The roll drive of a pipe robot has a pinion on a long motor shaft that needs support at its far end, where a 12 mm journal runs in a bronze bush 16 mm outside and 10 mm long. Measured back from the carriage's face, the pinion, 28.5 mm across its tips, lies from 1.7 to 33.7 mm and the shaft ends at 44 mm; the carriage offers M6 threads 24 mm either side of the shaft, and a slip ring's tab is to be held at one of them. The shaft lies 47.25 mm above the axis of the surrounding 138 mm bore, with a 72 mm gear on that axis below the pinion; the bush carries up to 1,400 N, and 20 are needed a year.

A shaft held only at the motor would bend away from the gear, so the far bearing must be tied firmly to the same carriage. I use a bridge with two legs, milled from a 6061 block, with the bush's hole and both screw holes cut in one set-up so that they stay in line.

The legs are 34 mm long, which leaves 0.3 mm behind the pinion; the cross-piece thus also keeps it from creeping off the shaft. The gap between them is 34 mm, 2.75 mm clear of the teeth each side. The cross-piece is 10 mm thick, the bush's length.

Long M6 screws run through the legs. The gear's 20° teeth push the bush sideways with 1,320 N and up with 480 N. At 39 mm the first tips the bridge with 51 N m; over 48 mm between screws that pulls one of them with 1,070 N. The second tips it with 19 N m about the legs' upper edge, 11 mm above the screws, and adds 850 N to each. The more loaded screw thus takes 1,920 N, or 95 MPa, which is still light for an M6. One screw also clamps the slip ring's tab. Rounded corners clear the tube by about 5 mm.

The part in CadQuery (millimetres):

```python
"""Pinion bridge. Carries the far end of the roll motor's shaft, and keeps the pinion on it."""

import cadquery as cq

ROLL_M = 1.5
ROLL_TEETH = 46
PINION_TEETH = 17
ROLL_GEAR_W = 30
ROLL_MOTOR_H = ROLL_M * (ROLL_TEETH + PINION_TEETH) / 2
SIDES = (-1, 1)
CLEAR = {3: 3.4, 4: 4.5, 5: 5.5, 6: 6.6, 8: 9, 10: 10.5}

BRIDGE_BOLTS = [(s * 24, ROLL_MOTOR_H) for s in SIDES]
PINION_W = ROLL_GEAR_W + 2
BRIDGE_LEG, BRIDGE_T = PINION_W + 2, 10

part = (
    cq.Workplane("XZ", origin=(0, 0, ROLL_MOTOR_H))
    .rect(62, 22)
    .extrude(-(BRIDGE_LEG + BRIDGE_T))
    .edges("|Y")
    .fillet(6)
    .cut(cq.Workplane("XY").box(34, 2 * BRIDGE_LEG, 140))
)
part = (
    part.copyWorkplane(cq.Workplane("XZ", origin=(0, BRIDGE_LEG, 0)))
    .pushPoints([(0, ROLL_MOTOR_H)])
    .cskHole(16, 17, 90)
)
part = (
    part.copyWorkplane(cq.Workplane("XZ"))
    .pushPoints(BRIDGE_BOLTS)
    .hole(CLEAR[6], BRIDGE_LEG + BRIDGE_T)
)

result = part
```
